Design the side wall of a collar that guides a truss platform along a 200 mm square column. Measured from the column's centre, the wall's outer face lies at 114 mm, and it fits between the collar's front and back plates, whose inner faces are at ±109 mm. Four truss panels, 3 mm thick and 230 mm high, butt against the outer face at ±35 and ±105 mm. On four of the walls, the outer ones of the lower platform, a slanting stay of 40 mm square tube takes the panels' place and runs down to the latch beam; its end lies across the middle of the wall, from 180 to 228 mm above the platform's underside. Roller flanges leave free height from 3 mm below the platform's underside to 253 mm above it. A latch beam, 80 mm wide, is welded under the bottom edge. The top platform's walls also pass climb stops, which stand 8 mm proud of the column's faces. The wall may have to pass 1,090 N vertically between panels and beam or, where it has a stay, between the front and back plates and the beam. The machine works indoors and needs 24 a year.

The panels set the height, 230 mm, and the front and back plates set the width, 218 mm. What remains is where to put the steel. I cut a frame from 3 mm S235 by laser and weld it in.

The edge bars are 12 mm wide, so the outer panels at ±105 mm land on them. Two uprights, 16 mm wide and centred at ±30 mm, back the inner panels. A panel leaves 11.5 mm of upright on its inner side for the fillet weld and only 1.5 mm on its outer side, so the weld goes inside.

If the two uprights alone carry the 1,090 N, the stress is 1,090 / (2 x 16 x 3) = 11 MPa. On the four walls with a stay, the top and bottom bars must take the load out to the front and back plates. Each of their four ends carries 273 N over 59 mm between upright and edge bar; held at both ends, it bends at (273 x 59 / 2) / (3 x 12² / 6) = 112 MPa, under half of S235's 235 MPa. The stay's end falls between the uprights and laps only the top bar, by 10 mm, so its weld goes there.

The wall's inner face stays 11 mm from the column and 3 mm from a climb stop, which the rollers' 0.5 mm of play can't use up.

The part in build123d (millimetres):

```python
"""Truss collar side, lying flat.

x runs across the wall from the column's centre line, y up from the platform's underside, and z outward from
the wall's inner face, which lies 111 mm from the column's centre.
"""

from build123d import *

TRUSS_H = 230
COLLAR = 114  # column centre to the collar's outer faces
BEAM_BACK = 30
FACE_T, FACE_BAR, SIDE_T, SIDE_BAR = 5, 16, 3, 12
UP = (0, 0, 1)


def plate(outline, thickness, *hole_sets):
    """A flat piece on z = 0; each hole set gives the places of each diameter."""
    with BuildPart() as piece:
        extrude(outline, amount=thickness, dir=UP)
        for holes in hole_sets:
            for diameter, spots in holes.items():
                with Locations(*spots):
                    Hole(diameter / 2)
    return piece.part


height = TRUSS_H

width = 2 * (COLLAR - FACE_T)
with BuildSketch() as outline:
    with Locations((0, height / 2)):
        Rectangle(width, height)
        Rectangle(width - 2 * SIDE_BAR, height - 2 * SIDE_BAR, mode=Mode.SUBTRACT)
        with Locations((-BEAM_BACK, 0), (BEAM_BACK, 0)):
            Rectangle(FACE_BAR, height)

result = plate(outline.sketch, SIDE_T)
```
